- Copper connection inside a transformer's oil tank, from the first coil's 400 V lead to its bushing. It carries 722 A; the windings are kept below 3 A/mm².
- Positions in mm from the bushing stem's axis and the underside of its collar.
- The stem is 30 across. Its collar, 55 across, bears from above, and an M30 nut, 46 across flats, from below.
- The coil's lead is an upright bar, 40 x 8. Its middle lies 261 to the left, its outer face 85 in front of the axis, its top 178 down. The joint is brazed.
- On the way stands the neutral's upright, 120 to 180 to the left, its front face 64 in front of the axis. The tank's wall is 110 in front. Keep 10 from both.
- Hot oil. 200 a year.

The lead and the stem lie 261 mm apart sideways. A flat bar would need two bends on edge to get across, which is hard at 40 x 8 mm. I cut the whole path from 8 mm copper plate instead and fold only the tab at the top.

The plate stands against the lead's outer face, so it passes between the neutral and the tank with 21 mm and 17 mm of oil. Its lower leg overlaps the lead by 40 x 40 mm for brazing. The level run starts 20 mm above the lead's top and is 40 mm high: 722/320 = 2.3 A/mm².

Upright and tab are 60 mm wide, so the stem's 55 mm collar has copper under its whole width. The hole of 31 mm leaves the stem 1 mm of play to line up. The bend has an inside radius of 12 mm, one and a half times the thickness, so the copper doesn't crack.

ETP copper conducts well and can be brazed.

The model, in CadQuery:

```python
"""Riser A.

The origin is the middle of the tank's floor, with left toward -X and front toward -Y.
The stem's axis stands at x = -75, y = -130, and the underside of its collar at z = 938.
"""

import cadquery as cq


def row(count, pitch, middle=0):
    """Evenly spaced places about a middle."""
    return [middle + (k - (count - 1) / 2) * pitch for k in range(count)]


TANK_H = 980
RIM_T = 15
LID_T = 8
LID_Z = TANK_H + RIM_T + LID_T
LIMB_PITCH = 360
BAR_W = 40
LEAD_T = 8
LEAD_X = 24
LEAD_TOP = 760
LINE_LEAD_Y = -215
LV_BUSHINGS = row(4, 150)
LV_BUSHING_Y = -130
STEM_D = 30
LV_LOWER_H = 45
STEM_COLLAR = 12
RISER_Z = LID_Z - LID_T - LV_LOWER_H - STEM_COLLAR

phase = 0

lead, bushing, foot = (phase - 1) * LIMB_PITCH + LEAD_X, LV_BUSHINGS[phase + 1], LEAD_TOP + 20
back = LINE_LEAD_Y - LEAD_T
tip = LV_BUSHING_Y + 30
bend = 2.5 * LEAD_T  # outside radius

# The upright and the tab that join the bar to the bushing's stem
riser = (
    cq.Workplane("YZ", origin=(bushing - 30, 0, 0))
    .moveTo(tip, RISER_Z)
    .lineTo(back + bend, RISER_Z)
    .tangentArcPoint((back, RISER_Z - bend), relative=False)
    .lineTo(back, foot)
    .lineTo(LINE_LEAD_Y, foot)
    .lineTo(LINE_LEAD_Y, RISER_Z - bend)
    .tangentArcPoint((back + bend, RISER_Z - LEAD_T), relative=False)
    .lineTo(tip, RISER_Z - LEAD_T)
    .close()
    .extrude(60)
    .faces(">Z")
    .workplane(origin=(bushing, LV_BUSHING_Y, RISER_Z))
    .hole(STEM_D + 1, LEAD_T)
)

bar = cq.Workplane("XY", origin=(lead, back, foot)).box(bushing - lead, LEAD_T, BAR_W, centered=False)
drop = cq.Workplane("XY", origin=(lead - BAR_W / 2, back, LEAD_TOP - BAR_W)).box(
    BAR_W, LEAD_T, foot - LEAD_TOP + 2 * BAR_W, centered=False
)

result = riser.union(bar).union(drop)
```
